A vacuum blower stands in a steel case that is open at the front and along the front of its top. We need the cover, which comes off for service.

The datum is the middle of the case's lower rear edge. The side walls are 598 mm apart inside. Their outline rises at 605 mm from the back to a height of 620 mm, then slopes to 440 mm from the back at 835 mm. The case's front lip has its face at 603 mm and is 40 mm high, with 3.3 mm pilot holes at ±240 mm, 24 mm up. Its top ends 430 mm from the back, with pilot holes at ±240 mm, 414 mm from the back. A cabinet above reaches to 390 mm.

The silencer's mouth, 140 mm across, is 20 mm left of the middle, seen from the front, and 330 mm up. It ends 602 mm from the back, and must blow out freely. The blower runs on 400 V, so the cover needs an M6 earth stud. 150 a year.

One sheet with two bends follows the walls' outline and closes front, slope and top together. It is laser-cut from 2 mm DC01, bent on the brake and powder-coated, with the earth stud's seat left bare.

The hood is 596 mm wide, so it drops between the side walls with 1 mm on each side. Its front laps the case's lip from 5 mm up. Its top flange lies on the case and ends 396 mm from the back, 6 mm before the cabinet, so the hood comes off with the cabinet in place.

Four 4.8 mm holes take 4.2 mm tapping screws, two in front and two on top, all reached from outside. The hole for the silencer is 150 mm, which leaves 5 mm all round, so the shaking silencer doesn't touch the sheet. A 6 mm hole takes the earth stud, low on one side and clear of the silencer.

CAD program (build123d, mm):

```python
"""Blower hood."""

import math
from collections import namedtuple
from functools import cache
from build123d import *

X, Y, Z = Vector(1, 0, 0), Vector(0, 1, 0), Vector(0, 0, 1)
UP = (Align.CENTER, Align.CENTER, Align.MIN)
Metric = namedtuple("Metric", "pitch clear sink head key")
M = {2: Metric(0.4, 2.4, 4.4, 3.8, 1.5), 3: Metric(0.5, 3.4, 6.5, 5.5, 2.5), 4: Metric(0.7, 4.5, 8, 7, 3), 5: Metric(0.8, 5.5, 10, 8.5, 4), 6: Metric(1, 6.6, 11, 10, 5),
     8: Metric(1.25, 9, 15, 13, 6), 10: Metric(1.5, 11, 18, 16, 8), 12: Metric(1.75, 13.5, 20, 18, 10), 16: Metric(2, 17.5, 26, 24, 14)}
LEAD_IN = 0.5  # chamfer on seats, spigots and shaft ends
DRILL_POINT = 140
STACK_Y = (525, 1127)
BLOWER_BOX = (605, 835)
BLOWER_SLOPE = (165, 215)
CABINET = (390, 890)
CASE_SHEET = 2


def plane(at, way):
    """The plane through a point that faces one way."""
    return Plane(Vector(at), x_dir=Y if abs(way.X) > 0.9 else X, z_dir=way)


def moved(points, by):
    return [p + by for p in points]


def turned(outline):
    """The solid that an outline of (radius, z) sweeps about z."""
    with BuildPart() as part:
        with BuildSketch(Plane.XZ):
            Polygon(*outline, align=None)
        revolve(axis=Axis.Z)
    return part.part


Cut = namedtuple("Cut", "kind spots way size depth")
Slot = namedtuple("Slot", "wide stretch turn", defaults=[90])


def tap_drill(size, depth):
    """Diameter and depth of the hole under a thread."""
    return round((size - M[size].pitch) * 20) / 20, depth + 3 * M[size].pitch


def drill_point(d):
    return d / 2 / math.tan(math.radians(DRILL_POINT / 2))


@cache
def cutter(kind, size, depth):
    if kind == "face":
        with BuildPart() as slab:
            Box(*size, depth, align=UP)
        return slab.part
    if kind == "slot":
        wide, stretch, turn = Slot(*size)
        with BuildPart() as slot:
            with BuildSketch():
                SlotCenterToCenter(stretch, wide, rotation=turn)
            extrude(amount=-depth)
        return slot.part
    r = size / 2
    if kind == "tap":
        core, deep = tap_drill(size, depth)
        return turned([(0, 0), (r, 0), (r, -depth), (core / 2, -depth), (core / 2, -deep), (0, -deep - drill_point(core))])
    mouth = [(r + LEAD_IN, 0), (r, -LEAD_IN)] if kind == "seat" else [(r, 0)]
    return turned([(0, 0), *mouth, (r, -depth), (0, -depth - drill_point(size) * (kind == "drill"))])


def machine(cuts):
    """Takes the features off the part that is being built."""
    for cut in cuts:
        add([plane(spot, cut.way).location * cutter(cut.kind, cut.size, cut.depth) for spot in cut.spots], mode=Mode.SUBTRACT)


TAPPING_CLEAR = 4.8
EARTH_STUD = (6, 16)
Fold = namedtuple("Fold", "profile thick long")
STACK_WIDE = STACK_Y[1] - STACK_Y[0]
CASE_LONG = STACK_WIDE - 2 * CASE_SHEET
BLOWER_DEEP, BLOWER_HIGH = BLOWER_BOX[0] - CASE_SHEET, BLOWER_BOX[1]
HOOD_START = BLOWER_BOX[0] - BLOWER_SLOPE[0]
BLOWER_HOOD = Fold([(BLOWER_BOX[0], 5), (BLOWER_BOX[0], BLOWER_HIGH - BLOWER_SLOPE[1]), (HOOD_START, BLOWER_HIGH + CASE_SHEET), (CABINET[0] + 6, BLOWER_HIGH + CASE_SHEET)], CASE_SHEET, CASE_LONG - 2)
HOOD_SCREWS = [[Vector(x, BLOWER_BOX[0], 24) for x in (-240, 240)], [Vector(x, HOOD_START - 26, BLOWER_HIGH + CASE_SHEET) for x in (-240, 240)]]
BLOWER_OUTLET = Vector(20, BLOWER_BOX[0], 330)
HOOD_EARTH = Vector(230, BLOWER_DEEP, 170)
fold = BLOWER_HOOD
holes = [(TAPPING_CLEAR, HOOD_SCREWS[0], Y), (TAPPING_CLEAR, HOOD_SCREWS[1], Z), (150, [BLOWER_OUTLET], Y), (EARTH_STUD[0], [HOOD_EARTH], Y)]
windows = ()

corners = [Vector(p) for p in fold.profile]
ways = [(b - a).normalized() for a, b in zip(corners, corners[1:])]
lefts = [Vector(-way.Y, way.X) for way in ways]
others = [p + (a + b) * (fold.thick / (1 + a.dot(b))) for p, a, b in zip(corners, [lefts[0], *lefts], [*lefts, lefts[-1]])]
with BuildPart() as part:
    with BuildSketch(Plane.YZ) as outline:
        Polygon(*[(p.X, p.Y) for p in corners + others[::-1]], align=None)
        for k in range(1, len(ways)):
            outer, inner = (corners[k], others[k]) if ways[k - 1].cross(ways[k]).Z > 0 else (others[k], corners[k])
            fillet(outline.vertices().sort_by_distance(inner)[0], fold.thick)
            fillet(outline.vertices().sort_by_distance(outer)[0], 2 * fold.thick)
    extrude(amount=fold.long / 2, both=True)
    machine([Cut("pocket", moved(spots, way * (fold.thick + 1)), way, d, 2 * fold.thick + 2) for d, spots, way in holes])
    for window in windows:
        add(window, mode=Mode.SUBTRACT)

result = part.part
```
